Above a drone's flight controller we want a shelf for the satellite receiver with its compass, a round unit of 46 mm diameter, 13 mm high and 35 g, stuck on by its base.

Take the centre of the four posts as datum, z = 0 at their tops and the nose at −x. The posts have M3 threads at (±48, ±32.5) mm. The flight controller under the shelf ends 2 mm below the post tops. Over it, the body's cover leaves 25 mm of height forward of x = −45, but only 11 mm at x = 20 and 7 mm at x = 54. Nothing magnetic may come near the compass, and nothing may screen its view upward. Bumps reach 3 g. We build 400 a year.

The receiver needs 13 mm plus the shelf, so it fits only under the high front of the cover. I centre it at x = −76, where it spans −99 to −53. The plate therefore runs forward past the front posts to x = −104 and narrows there from 80 to 44 mm, which still carries the whole base.

The overhang is lightly loaded: 35 g at 3 g is about 1 N, 28 mm ahead of the posts. Phenolic laminate of 1.5 mm is enough, and it is neither magnetic nor conductive. Behind the rear posts the plate ends at x = 54, where plate and low screw heads stay well under the 7 mm. It is routed from sheet with four 3.4 mm holes and 5 mm corner radii.

The model, in CadQuery:

```python
"""Shield plate."""

import cadquery as cq

M3_CLEAR = 3.4
PLATE_POSTS = [(sx * 48, sy * 32.5) for sx in (1, -1) for sy in (1, -1)]
PLATE_THICK = 1.5
SHIELD_OUTLINE = [(-104, 22), (-80, 40), (54, 40)]


def mirrored(half):
    return [*half, *((x, -y) for x, y in reversed(half))]


def laminate_plate(corners, holes):
    return (
        cq.Workplane("XY")
        .polyline(mirrored(corners))
        .close()
        .extrude(PLATE_THICK)
        .edges("|Z")
        .fillet(5)
        .faces(">Z")
        .workplane(origin=(0, 0, 0))
        .pushPoints(holes)
        .hole(M3_CLEAR)
    )


result = laminate_plate(SHIELD_OUTLINE, PLATE_POSTS)
```
